After a fuse link is filled with sand, its filling hole has to be shut for good. The hole is 4.9 mm in diameter in a 1.9 mm aluminium plate; take the plate's outer face as the datum. Behind the plate lies a 1 mm gasket with a 5 mm hole, then the sand chamber, where you may reach 5 mm below the datum.

An arc can raise 4 MPa inside, which pushes on the closure with about 75 N. It goes in from outside in one straight push on the assembly line, after the sand, with nothing to hold it from behind. Outside, it may stand 3 mm proud at most, because live contacts are near. The line uses 100,000 a year.

One straight push and no access from behind call for a press fit. A solid pin would need a close tolerance on both pin and hole. I draw a thin cup instead, whose wall gives a little.

The cup is 5 mm across, 0.1 mm over the hole, in 0.38 mm brass that draws easily. I estimate that it holds about 350 N against the arc's 75 N; a push-out test should confirm this.

It is 3.5 mm deep below the rim, so the straight wall runs through the plate's full 1.9 mm and the bottom ends just past the gasket. The bottom edge has a 1.2 mm radius, which leads it into the hole. A 6.5 mm rim stops it from going through, and it stands less than 1 mm proud. The open side faces out, so the press tool can push on the floor of the cup.

The part in OpenSCAD (millimetres):

```openscad
// Filler plug. A drawn cup that shuts the hole for the sand. Origin: under its rim,
// 0.38 mm outside the plate's outer face, as the bend under the rim rests on the hole's edge. +Z points outward.

$fn = 96;

PLUG_D = 5;
PLUG_RIM = 6.5;
PLUG_L = 3.5;
PLUG_T = 0.38;
PLUG_R = 1.2;
rim = PLUG_RIM;

// Points of an arc about c, from angle a to angle b
function arc(c, r, a, b, n = 24) =
    [for (i = [0:n]) let (t = a + (b - a) * i / n) c + r * [cos(t), sin(t)]];

base_c = [PLUG_D / 2 - PLUG_R, PLUG_R - PLUG_L];  // bend from base to wall
rim_c = [PLUG_D / 2 + PLUG_T, -PLUG_T];           // bend from wall to rim

module profile() {
    polygon(concat(
        // outside, from the base up to the rim
        [[0, -PLUG_L]],
        arc(base_c, PLUG_R, -90, 0),
        arc(rim_c, PLUG_T, 180, 90),
        [[rim / 2, 0], [rim / 2, PLUG_T]],
        // inside, back down to the base
        arc(rim_c, 2 * PLUG_T, 90, 180),
        arc(base_c, PLUG_R - PLUG_T, 0, -90),
        [[0, PLUG_T - PLUG_L]]
    ));
}

rotate_extrude() profile();
```
